Hand hedge shears need a blade that trims shoots with its long edge and cuts branches with a short one beside the pivot. Positions in mm from the pivot; x toward the long edge, y toward the tip.

- The pivot bolt must turn with this blade: 10 mm shoulder, two flats 8.2 apart, parallel to y.
- The inner face slides on the opposing blade.
- The opposing hook's inner edge, when shut: (-17.5, -7), (-30, -11), (-38.5, -23). The short edge must pass it fully.
- Branch force: up to 2,540 N, 30 mm from the pivot.
- Handle from (30.5, -75), running back 7.5° outward, centred on the sliding plane; it accepts a tang 18 x 4 x 72, riveted (6 mm) at 11 and 35, with a 5 mm stud at 56.
- Rubber stop on a T-tab at y -66: head 10.6 wide, x 8 to 10; neck 8 wide to x 15.
- Long edge: 200 mm minimum.
- Sap and rain. Yearly need: 60,000.

Both edges must keep their place relative to the bolt, so I make them in one piece: C45 strip, 4 mm thick, stamped, hardened, ground to 3.9 mm, set to a slight bow and painted black.

The hole is 10.2 mm round with flats 8.4 mm apart. It slips over the bolt's shoulder but carries the bolt round with it.

The short edge is a convex arc from (-16.5, 0) to (-40.5, -22). When shut it lies beyond the hook's inner edge, by about 2 mm at the tip and more toward the pivot, so the branch is cut through. Behind it the spur is about 21 mm deep at its root, which backs the edge against the 2,540 N.

Both edges have a 20° bevel on the outer side, leaving the inner face flat for sliding. A 40° facet cuts away the blanked edge. The long edge measures about 239 mm. A gentle 1.9 mm step behind the pivot centres the tang on the sliding plane.

The blade is drawn straight, as it lies when shut. Made straight, it would not press its long edge against the opposing one, and shoots would fold between them toward the tip. So after grinding I have it set to an even bow from pivot to tip: when free, its tip stands 0.8 mm toward the opposing blade, which is bowed likewise. Shutting the shears springs both blades straight, and their edges press with about 9 N midway and 4 N at the tip.

The part in CadQuery (millimetres):

```python
"""Front blade, drawn straight, as it lies when shut.

It is set to an even bow after grinding: when free, its tip stands 0.8 mm toward the opposing blade (-Z).
"""

from math import cos, degrees, dist, radians, sin, tan
import cadquery as cq

HANDLE_ROOT = (30.5, -75)  # the middle of a ferrule's front end, from the pivot
HANDLE_ANGLE = 7.5
STRIP, GRIND = 4, 0.1  # the strip, and what is ground off its inner face
EDGE = [(17.5, 18), (13, 146), (2.5, 257)]
SPINE = [(-1.5, 257), (-11.5, 146), (-16.5, 18)]
THROAT = [(-16.5, -32), (-7.5, -44), (15, -58.5)]
WAIST = (17.5, -33.5)
BRANCH_EDGE = [(-16.5, 0), (-31.5, -6.5), (-40.5, -22)]
BEVELS = ((20, 0.15), (40, -0.4))  # angle, and height at the blank's edge: the narrow second one runs out through the inner face
CORNER_R = 1.8
TANG_W, TANG_L, TANG_ROOT = 18, 72, 3  # its rounded root lies ahead of the ferrule
JOG_AT, JOG_ANGLE, JOG_R = -27, 16, 7.5  # the offset that brings both handles into one plane
TAB_X, TAB_W, BARB_W, BARB_L, BARB_R = 8, 8, 10.6, 2, 1.5  # the bumper's tab has a broad round-cornered head, square behind
RIVET_HOLE = 6.2
RIVETS = (11, 35)
STUD_D = 5
STUD_AT = 56
PIVOT_PLAY = 0.2
SHOULDER_D = 10
FLATS_AF = 8.2
BUMPER_Y = -66
BUMPER_D = 15
BUMPER_SEAT = 15
JOG = STRIP / 2 - GRIND
JOG_ARC = JOG_R + STRIP / 2
JOG_FLAT = (JOG - 2 * JOG_ARC * (1 - cos(radians(JOG_ANGLE)))) / sin(radians(JOG_ANGLE))
HANDLE = cq.Location((*HANDLE_ROOT, 0), (0, 0, 1), 180 + HANDLE_ANGLE)  # the handle's frame, from the pivot


def on_handle(x, y):
    """A point of the handle's frame, from the pivot."""
    return (HANDLE * cq.Location((x, y, 0))).toTuple()[0][:2]


def to_handle(body):
    """A body drawn from the pivot, in the handle's frame."""
    return body.translate((-HANDLE_ROOT[0], -HANDLE_ROOT[1], 0)).rotate((0, 0, 0), (0, 0, 1), -180 - HANDLE_ANGLE)


def tab_outline():
    side = [(BUMPER_SEAT, TAB_W / 2), (TAB_X + BARB_L, TAB_W / 2), (TAB_X + BARB_L, BARB_W / 2), (TAB_X, BARB_W / 2)]
    return [(x, BUMPER_Y + y) for x, y in side] + [(x, BUMPER_Y - y) for x, y in side[::-1]]


def blade_blank():
    """The blank in the handle's frame, with the branch blade."""
    tab, heel = tab_outline(), (BUMPER_SEAT, BUMPER_Y - BUMPER_D / 2)
    tang = [on_handle(TANG_W / 2, -TANG_ROOT), on_handle(TANG_W / 2, TANG_L), on_handle(-TANG_W / 2, TANG_L), on_handle(-TANG_W / 2, 0)]
    spur_root = (THROAT[0][0], BRANCH_EDGE[2][1] + 1)
    outline = (
        cq.Workplane("XY", origin=(0, 0, -10))
        .moveTo(*EDGE[0]).threePointArc(*EDGE[1:])
        .lineTo(*SPINE[0]).threePointArc(*SPINE[1:])
        .lineTo(*BRANCH_EDGE[0]).threePointArc(*BRANCH_EDGE[1:])
        .lineTo(*spur_root)
        .lineTo(*THROAT[0]).threePointArc(*THROAT[1:])
    )
    for point in (*tab, heel, *tang):
        outline = outline.lineTo(*point)
    outline = outline.tangentArcPoint(WAIST, relative=False).close()

    face = cq.Face.makeFromWires(outline.val())
    for corners, radius in (
        ([THROAT[0], WAIST], 4 * CORNER_R),
        (tang[:3], 2 * CORNER_R),
        ([EDGE[2], SPINE[0]], CORNER_R),
        ([THROAT[2], tab[0], *tab[3:5], tab[-1]], BARB_R),
        ([BRANCH_EDGE[2], spur_root], CORNER_R),
    ):
        vertices = [min(face.Vertices(), key=lambda v: dist((v.X, v.Y), corner)) for corner in corners]
        face = face.fillet2D(radius, vertices)
    return to_handle(cq.Workplane(obj=cq.Solid.extrudeLinear(face, cq.Vector(0, 0, 20))))


# the strip's middle, seen from its side, is the top of this body
jog_angle = radians(JOG_ANGLE)
bend = (JOG_ARC * sin(jog_angle), -JOG_ARC * (1 - cos(jog_angle)))
middle = (
    cq.Workplane("YZ", origin=(-100, 0, 0))
    .moveTo(-400, JOG)
    .lineTo(JOG_AT, JOG)
    .tangentArcPoint(bend)
    .line(JOG_FLAT * cos(jog_angle), -JOG_FLAT * sin(jog_angle))
    .tangentArcPoint(bend)
    .line(2 * TANG_L, 0)
    .vLineTo(-20)
    .hLineTo(-400)
    .close()
    .extrude(200)
)
sheet = blade_blank().intersect(middle).faces().filter(lambda f: f.normalAt().z > 0.5)

part = cq.Workplane("XY")
for face in sheet.vals():
    part = part.union(face.thicken(STRIP / 2)).union(face.thicken(-STRIP / 2))

# the ground inner face
part = part.cut(cq.Workplane("XY", origin=(0, JOG_AT - 200, -0.5)).box(200, 400, 1))

# the bevels; each runs on past the tip
for points in (EDGE, BRANCH_EDGE):
    start, middle_point, end = [cq.Vector(x, y, 0) for x, y in points]
    arc = cq.Edge.makeThreePointArc(start, middle_point, end)
    radius = arc.radius()
    inward = (arc.arcCenter() - start).normalized()
    plane = cq.Plane(start, inward, inward.cross(cq.Vector(0, 0, 1)))
    for angle, height in BEVELS:
        slope = tan(radians(angle))
        bevel = (
            cq.Workplane(plane)
            .polyline([(-1, height - slope), ((STRIP - height) / slope, STRIP), (-1, STRIP)])
            .close()
            .revolve(degrees((arc.Length() + 5) / radius), (radius, 0), (radius, 1))
        )
        part = part.cut(to_handle(bevel))

holes = cq.Workplane("XY", origin=(0, 0, -10))
rivet_holes = holes.pushPoints([(0, y) for y in RIVETS]).circle(RIVET_HOLE / 2).extrude(20)
stud_hole = cq.Workplane("XY", origin=(0, STUD_AT, -10)).circle(STUD_D / 2).extrude(20)
pivot_hole = (
    cq.Workplane("XY")
    .cylinder(20, (SHOULDER_D + PIVOT_PLAY) / 2)
    .intersect(cq.Workplane("XY").box(FLATS_AF + PIVOT_PLAY, 2 * SHOULDER_D, 20))
)

result = part.cut(rivet_holes).cut(stud_hole).cut(to_handle(pivot_hole))
```
